The upper end of a router's vertical slide hangs from its ball screw and carries the motor that turns it. Datum: the screw's axis, x to the right, y rearward.

1. Screw bearing below, on two M5 at x ±21.5. A 21 mm lock nut passes up through the plate.
2. Stepper below, at y 70: 38.1 mm pilot, M5 on a 47.14 mm square, 3 mm of belt take-up along y. The pulleys start 11 mm above the bearing's seat.
3. Spine below, front face at y 21: M5 threads at x 0 and ±50, y 26.
4. Two clamps below, for 12 mm rods at (±43, −6) that end 0.5 mm short of the plate: M5 at (±58.6, 3) and (±27.4, −15).
5. A 2 mm steel motor cover, 130 mm wide, from y 31 to 111, is welded underneath.
6. Thrust is about 225 N in use, 2,770 N if the motor stalls.

We need 60 a year.

Stall thrust sets the thickness. If the rod clamps took none of it, an upward stall would lift the plate off the spine's front edge and bend it at the spine's screws, 26 mm from the axis: 2,770 N × 0.026 m = 72 N·m. Three 5.5 mm holes leave 113.5 mm of the width there; at 6 mm thick the section modulus is 681 mm³, so the stress is 106 N/mm², well within S235. Six millimetres also stays under the pulleys.

It is a flat laser-cut piece, 130 × 135 mm, ending flush with the motor cover at the rear and sides. Mild steel lets the cover be welded on, and both are powder coated together. The seats of the bearing, clamps, spine and motor are masked, and so are those of the screw heads and nuts: paint there would creep, loosen the screws and tilt the plate.

The motor's pilot and screw holes are slots with 3 mm of travel along the belt, to tighten it. The passage is 23 mm, so the lock nut sits partly inside the plate and the pulley can stay low. The other holes are 5.5 mm clearance; the spine's ends, not the screws, set the plate square. The two holes over the rods stay empty: a screw there would bend the plate down onto the rod.

CAD program (build123d, mm):

```python
"""Top plate. Its underside is z = 0; y counts from the machine's front, so the screw's axis stands at (0, 367)."""

import math
from dataclasses import dataclass
from build123d import *

SKIN = 2  # covers
MEDIUM = 6  # this plate
PLATE = 10  # carriage plate and spine
CLEAR = {3: 3.4, 4: 4.5, 5: 5.5, 6: 6.6, 8: 9}
ROD_D = 12
OPEN_CENTRE = 20


@dataclass(frozen=True)
class Block:
    """Closed ball bush block."""

    shaft: float
    centre: float
    width: float
    length: float
    height: float
    wing: float
    bush: float
    holes: tuple


@dataclass(frozen=True)
class Support:
    """Flanged shaft support with a pinch screw."""

    shaft: float
    pitch: float
    length: float
    width: float
    flange: float
    height: float
    boss: float
    ear: float


Z_BLOCK = Block(ROD_D, 15, 42, 36, 28, 24, 21, (30.5, 26))  # SC12UU
Z_SUPPORT = Support(ROD_D, 36, 47, 28, 7, 13, 25, 14)  # SHF12
Z_SUPPORT_TURN = 30
SHAFT_Y = 316
CARRIAGE_X, SLIDE_W = -20, 130
CARRIAGE_Y = SHAFT_Y + OPEN_CENTRE  # front face of the carriage plate
ROD_X, ROD_Y = 43, CARRIAGE_Y + PLATE + Z_BLOCK.centre
Z_NUT_Z = 426
SLIDE_LOW, SLIDE_TOP = 279, 584  # between the spindle plate and the top plate
SLIDE_SPAN = SLIDE_TOP - SLIDE_LOW
BACK_Y = 388
BACK_SCREWS = (-50, 0, 50)
TOP_FRONT = 343
BOX_REAR = 478
FLANGE_T = 10
FLANGE_FLATS = 40
HOUSING_L = 20
HOUSING_CENTRE = 21
BEARING_PITCH = 43
PASSAGE = 23  # for the lock nut
LOCK_THREAD = 11
MOTOR_PITCH = 47.14
MOTOR_SLIDE, PILOT_SLOT, MOTOR_SLOT = 3, 38.5, 5.6  # tightens the belt
SHORT_BELT = 70


@dataclass(frozen=True)
class Drive:
    """A ball screw between two plates, and the motor beside it."""

    origin: Vector  # on the axis, where the fixed bearing's flange seats
    along: Vector
    span: float  # to the floating bearing's plate
    walls: tuple  # what the screws of the fixed and of the floating flange pass through
    to_motor: Vector
    motor_seat: float  # behind the origin
    leads: Vector  # the side where the motor's cable leaves
    pulley: float  # from the origin to the hubs
    lugs: Vector  # the way the bearing flanges lie
    seat: Vector  # from the axis to the nut housing's seat
    nut: float  # from the origin to the nut housing
    nut_turn: float = 0  # at 0 the nut's grease nipple faces away from the seat and points to the floating end

    def on_screw(self, distance, across=None, back=False):
        return place(self.origin + self.along * distance, -self.along if back else self.along, across or self.to_motor)

    def on_motor(self, distance, across=None):
        return place(self.origin + self.to_motor + self.along * distance, -self.along, across or self.to_motor)

    @property
    def nut_place(self):
        return self.on_screw(self.nut, self.seat.cross(self.along))

    @property
    def grease_place(self):
        return self.nut_place * Rot(0, 0, self.nut_turn) * place((0, -FLANGE_FLATS / 2, -FLANGE_T / 2), -REAR, UP) * Rot(0, 0, self.nut_turn)

    @property
    def motor_place(self):
        return self.on_motor(-self.motor_seat, self.leads)


Z_DRIVE = Drive(
    Vector(CARRIAGE_X, CARRIAGE_Y + PLATE + HOUSING_CENTRE, SLIDE_TOP), Vector(0, 0, -1), SLIDE_SPAN, (MEDIUM, PLATE),
    Vector(0, SHORT_BELT, 0), 0, Vector(1, 0, 0), LOCK_THREAD,
    Vector(1, 0, 0), Vector(0, -1, 0), SLIDE_TOP - Z_NUT_Z - HOUSING_L / 2)
REAR = Vector(0, 1, 0)
UP = Vector(0, 0, 1)


def place(origin, z=(0, 0, 1), x=None):
    return Location(Plane(origin, z_dir=z, x_dir=x))


def grid(pitch, centre=(0, 0)):
    """The corners of a rectangle."""
    return [(centre[0] + a * pitch[0] / 2, centre[1] + b * pitch[1] / 2) for a in (-1, 1) for b in (-1, 1)]


def pair(centre, pitch, angle=0):
    """Two points about a centre, on a line at that angle."""
    half = Vector(pitch / 2, 0).rotate(Axis.Z, angle)
    return [(centre[0] + s * half.X, centre[1] + s * half.Y) for s in (-1, 1)]


def motor_slots(centre, angle):
    """Pilot and screw slots of a NEMA 23 motor, which slides along its belt."""
    with BuildSketch() as slots:
        with Locations(centre):
            SlotCenterToCenter(MOTOR_SLIDE, PILOT_SLOT, rotation=angle)
        with Locations(*grid((MOTOR_PITCH, MOTOR_PITCH), centre)):
            SlotCenterToCenter(MOTOR_SLIDE, MOTOR_SLOT, rotation=angle)
    return slots.sketch


Z_SCREW_AT = (0, Z_DRIVE.origin.Y)
Z_MOTOR_AT = (0, Z_SCREW_AT[1] + SHORT_BELT)
ROD_ENDS = pair((0, ROD_Y), 2 * ROD_X)
Z_SUPPORT_SCREWS = [p for end in ROD_ENDS for p in pair(end, Z_SUPPORT.pitch, math.copysign(Z_SUPPORT_TURN, end[0]))]
BACK_PLATE_SCREWS = [(x, BACK_Y + PLATE / 2) for x in BACK_SCREWS]
SLIDE_HOLES = ROD_ENDS + Z_SUPPORT_SCREWS + pair(Z_SCREW_AT, BEARING_PITCH) + BACK_PLATE_SCREWS

slots = motor_slots(Z_MOTOR_AT, 90)
with BuildPart() as plate:
    with BuildSketch():
        with Locations((0, (TOP_FRONT + BOX_REAR) / 2)):
            RectangleRounded(SLIDE_W, BOX_REAR - TOP_FRONT, 2 * SKIN)
        add(slots, mode=Mode.SUBTRACT)
        for points, d in ((SLIDE_HOLES, CLEAR[5]), ([Z_SCREW_AT], PASSAGE)):
            with Locations(*points):
                Circle(d / 2, mode=Mode.SUBTRACT)
    extrude(amount=MEDIUM)

result = plate.part
```
